- Keeps a flat palm off the two propellers on one side of a mini quadcopter. The same piece, turned half round, serves the other side: 200,000 a year.
- Datum (mm): floor z 0; x outboard from the craft's centre line, y 0 midway between the rotors.
- Rotors at (51,±37.25): tips at radius 31.4, top z 34.3; nearer the hub the blades reach z 35.3.
- ABS frame: deck z 35; skirt outside radius 38 about each rotor, 1 thick, lower edge z 28.5. Gaps 11° wide lie under the skirt 8° and 110° from straight outboard, turning away from y 0.
- Holes for a post at (60,0): Ø3.4 in the deck, Ø3.2 at z 27.5 to 28.5. Under them lies a light ring, z 24.5 to 27.5, with a Ø1.6 hole. A Ø1.4 screw comes from below, its head against this ring, and ends at z 32.5.
- Must come off with one screwdriver, and hold in humid rooms.
- Width limit: x 100.

The guard must be open to the air yet stiff under a palm. I use a shallow dome with four spokes over each rotor, 1.4 to 1.8 mm wide and up to 3 mm deep, tied by a ring at 22.9 mm radius. The dome falls from z 42.5 to about 37 at the rim and passes some 2 mm above the blade tips. A bridge joins the two halves, so one screw post serves both.

Four hooks do the rest. Each reaches 6.7 mm down and catches 0.7 mm under the skirt. Snapping it on strains its root by 1.5 × 0.95 × 0.7/6.7² = 2.2%, which PC-ABS should take for occasional removal. Nylon would bend more easily, but it swells in humid air and could move the hooks off a catch this small. PC-ABS grows much as the ABS frame does.

It is injection moulded. The rim is relieved above each hook, so the tool reaches the barb from above and needs no slide.

The part in build123d (millimetres):

```python
"""Guard."""

import functools
import math
from build123d import *

WALL = 1.0
DRAFT, LEAST_DRAFT, UNDRAFTED = 1.0, 0.7, 3  # outer walls; ribs and core pins; the height that needs none
FIT = 0.1  # play a side between mouldings
PILOT_D = 1.1
BOSS_D = 3.2
LEAD_IN = 0.2
UNDER_Z = 27.5
DECK_Z = 35
SPLIT_Z = UNDER_Z + WALL  # the lower edge of the frame's skirt
ROTOR_X, ROTOR_Y = 51, 37.25
DUCT_R = 38
DECK_EDGE = 0.4
GUARD_Z, GUARD_T, GUARD_FLAT_R, PLATE_T = 42.5, 3, 8, 1.2
RIM_R, RIM_W, RIM_H = 39.1, 1.1, 2
RIM_FROM, RIM_TO = -76, 123
WEB_R, WEB_W, WEB_FILLET, RIM_BLEND_ARC = 22.9, 1.3, 1.2, 11
SPOKES = [((-1.2, 0.8), 121, 1.8), ((0.5, 0), 36.6, 1.4), ((4.35, 0), -61, 1.4), ((-1.4, 1.1), -90, 1.4)]  # start, heading, width
PLATE_CORNER, PLATE_W, PLATE_L, PLATE_FILLET = (-1.6, -1.4), 6.9, 4.3, 3
BRIDGE_X0, BRIDGE_X1, BRIDGE_W, BRIDGE_NOTCH_R = 48.9, 66, 3.5, 0.9
HOOK_ANGLES, HOOK_WINDOW = (8, 110), 11
HOOK_R, HOOK_W, HOOK_BARB, HOOK_NOSE = 38.05, 5, 0.7, 1.9
GUARD_SCREW_X, CATCH_Z = 60, SPLIT_Z - 2 * FIT
UP = (Align.CENTER, Align.CENTER, Align.MIN)


def lean(height, angle=DRAFT):
    """How far a drafted wall steps back over its height."""
    return abs(height) * math.tan(math.radians(angle))


def polar(r, angle, centre=(0, 0)):
    return centre[0] + r * math.cos(math.radians(angle)), centre[1] + r * math.sin(math.radians(angle))


def level(z):
    return Plane.XY.offset(z)


ROTOR = (ROTOR_X, ROTOR_Y)


def posts(points, root_z, tip_z, d):
    """Drafted round posts, d across at their tips."""
    radii = (d / 2 + lean(tip_z - root_z), d / 2)
    with BuildPart() as part:
        with Locations(*[(x, y, min(root_z, tip_z)) for x, y in points]):
            Cone(*(radii if tip_z > root_z else radii[::-1]), abs(tip_z - root_z), align=UP)
    return part.part


def pins(points, mouth_z, end_z, d, lead_in=0.0, draft=0.0):
    """Round pins and plain holes, with a chamfer at the mouth."""
    depth = abs(end_z - mouth_z)
    with BuildPart() as part:
        with Locations(*[Plane((x, y, mouth_z), z_dir=(0, 0, end_z - mouth_z)).location for x, y in points]):
            if draft:
                Cone(d / 2 + lean(depth / 2, draft), d / 2 - lean(depth / 2, draft), depth, align=UP)
            else:
                Cylinder(d / 2, depth, align=UP)
            if lead_in:
                Cone(d / 2 + lead_in, d / 2, lead_in, align=UP)
    return part.part


def pilots(points, mouth_z, end_z, d=PILOT_D):
    """Cored holes for screws and shafts; the deep ones have draft."""
    return pins(points, mouth_z, end_z, d, LEAD_IN, LEAST_DRAFT if abs(end_z - mouth_z) > UNDRAFTED else 0)


def ring(section, start=0, end=360):
    """A section of (radius, z) corners, turned about z."""
    with BuildPart() as part:
        with BuildSketch(Plane.XZ.rotated((0, 0, start))):
            Polygon(*section, align=None)
        revolve(axis=Axis.Z, revolution_arc=end - start)
    return part.part


def dome(top, bottom):
    """A layer of the guard's dome, between two depths under its back."""
    edge = RIM_R - RIM_W / 2
    with BuildPart() as part:
        with BuildSketch(Plane.XZ):
            with BuildLine():
                Polyline((GUARD_FLAT_R, GUARD_Z - top), (0, GUARD_Z - top), (0, GUARD_Z - bottom), (GUARD_FLAT_R, GUARD_Z - bottom))
                for depth in (top, bottom):
                    TangentArc((GUARD_FLAT_R, GUARD_Z - depth), (edge, DECK_Z + RIM_H - FIT - depth), tangent=(1, 0))
                Line((edge, DECK_Z + RIM_H - FIT - top), (edge, DECK_Z + RIM_H - FIT - bottom))
            make_face()
        revolve(axis=Axis.Z)
    return part.part


def guard_web():
    """Hub plate, spokes and ring seen from above."""
    with BuildSketch() as web:
        with Locations(PLATE_CORNER):
            Rectangle(PLATE_W, PLATE_L, align=(Align.MIN, Align.MIN))
        for start, heading, width in SPOKES:
            with Locations(Location(start, heading)):
                Rectangle(RIM_R + WALL, width, align=(Align.MIN, Align.CENTER))
        fillet([v for v in web.vertices() if math.hypot(v.X, v.Y) < GUARD_FLAT_R], PLATE_FILLET)
        with BuildSketch():
            Circle(WEB_R + WEB_W / 2)
            Circle(WEB_R - WEB_W / 2, mode=Mode.SUBTRACT)
        fillet([v for v in web.vertices() if abs(math.hypot(v.X, v.Y) - WEB_R) < WEB_W], WEB_FILLET)
        # the two outer spokes blend into the rim
        rim = RIM_R - RIM_W + FIT
        with BuildSketch():
            for _, heading, _ in SPOKES[1:3]:
                Polygon((0, 0), polar(2 * RIM_R, heading - RIM_BLEND_ARC), polar(2 * RIM_R, heading + RIM_BLEND_ARC), align=None)
            Circle(RIM_R, mode=Mode.INTERSECT)
            Circle(rim, mode=Mode.SUBTRACT)
        Circle(RIM_R - FIT, mode=Mode.INTERSECT)
        on_rim = [v for v in web.vertices() if abs(math.hypot(v.X, v.Y) - rim) < FIT]
        fillet([v for v in on_rim if any(abs(math.degrees(math.atan2(v.Y, v.X)) - heading) < RIM_BLEND_ARC - 1 for _, heading, _ in SPOKES[1:3])], WEB_FILLET)
    return web.sketch


def guard_hook():
    """A snap hook that hangs from the rim and catches under the frame's skirt."""
    catch_z, barb = CATCH_Z, DUCT_R - HOOK_BARB
    tip_z, step = catch_z - HOOK_NOSE, lean(DECK_Z - catch_z, LEAST_DRAFT)
    with BuildPart() as hook:
        add(ring([(HOOK_R + step, DECK_Z), (HOOK_R, catch_z), (barb, catch_z), (barb, catch_z - HOOK_NOSE / 3), (HOOK_R + FIT, tip_z), (RIM_R - 2 * step, tip_z), (RIM_R - step / 4, DECK_Z)], -10, 10))
        with BuildSketch(Plane.YZ), Locations((0, (DECK_Z + tip_z) / 2)):
            Trapezoid(HOOK_W, DECK_Z - tip_z, 90 - 2 * DRAFT, rotation=180)
        extrude(amount=2 * RIM_R, mode=Mode.INTERSECT)
    return hook.part


def hook_window():
    """The relief in the rim through which the mould reaches a hook's barb."""
    catch_z, top_z, half = CATCH_Z, DECK_Z + RIM_H, HOOK_WINDOW / 2
    return ring([(DUCT_R - WALL, DECK_Z), (HOOK_R + lean(DECK_Z - catch_z, LEAST_DRAFT), DECK_Z), (HOOK_R + lean(top_z - catch_z, DRAFT), top_z), (DUCT_R - WALL, top_z)], -half, half)


@functools.cache
def make_guard():
    with BuildPart() as half:
        with BuildSketch(level(DECK_Z)):
            add(guard_web())
        extrude(amount=GUARD_Z - DECK_Z + WALL)
        add(dome(0, GUARD_T), mode=Mode.INTERSECT)
        # the hub plate is cored out from below
        with BuildSketch(level(GUARD_Z - PLATE_T)), Locations((PLATE_CORNER[0] + PLATE_W / 2, PLATE_CORNER[1] + PLATE_L / 2)):
            RectangleRounded(PLATE_W - 2 * WALL, PLATE_L - 2 * WALL, WALL)
        extrude(amount=-GUARD_T, mode=Mode.SUBTRACT)
        with BuildSketch(Plane.XZ.rotated((0, 0, RIM_FROM))) as section:
            with Locations((RIM_R, DECK_Z)):
                Rectangle(RIM_W, RIM_H, align=(Align.MAX, Align.MIN))
            chamfer(section.vertices().group_by(Axis.Y)[-1].sort_by(Axis.X)[-1], DECK_EDGE)
        revolve(axis=Axis.Z, revolution_arc=RIM_TO - RIM_FROM)
        for angle in HOOK_ANGLES:
            add(hook_window(), rotation=(0, 0, angle), mode=Mode.SUBTRACT)
            add(guard_hook(), rotation=(0, 0, angle))
    with BuildPart() as guard:
        with Locations(ROTOR):
            add(half.part)
        # the bridge across the waist
        with BuildSketch(Plane.YZ.offset(BRIDGE_X0)) as section:
            with Locations((0, DECK_Z)):
                Rectangle(BRIDGE_W, RIM_H + 2 * FIT, align=(Align.CENTER, Align.MIN))
            fillet(section.vertices().group_by(Axis.Y)[-1], RIM_H / 2)
        extrude(amount=BRIDGE_X1 - BRIDGE_X0)
        add(pins([(BRIDGE_X1 + FIT, 0)], DECK_Z, GUARD_Z, 2 * BRIDGE_NOTCH_R), mode=Mode.SUBTRACT)
        split(bisect_by=Plane.XZ, keep=Keep.BOTTOM)
        mirror(about=Plane.XZ)
        add(posts([(GUARD_SCREW_X, 0)], DECK_Z, UNDER_Z, BOSS_D - 2 * FIT))
        add(pilots([(GUARD_SCREW_X, 0)], UNDER_Z, DECK_Z), mode=Mode.SUBTRACT)
    return guard.part


result = make_guard()
```
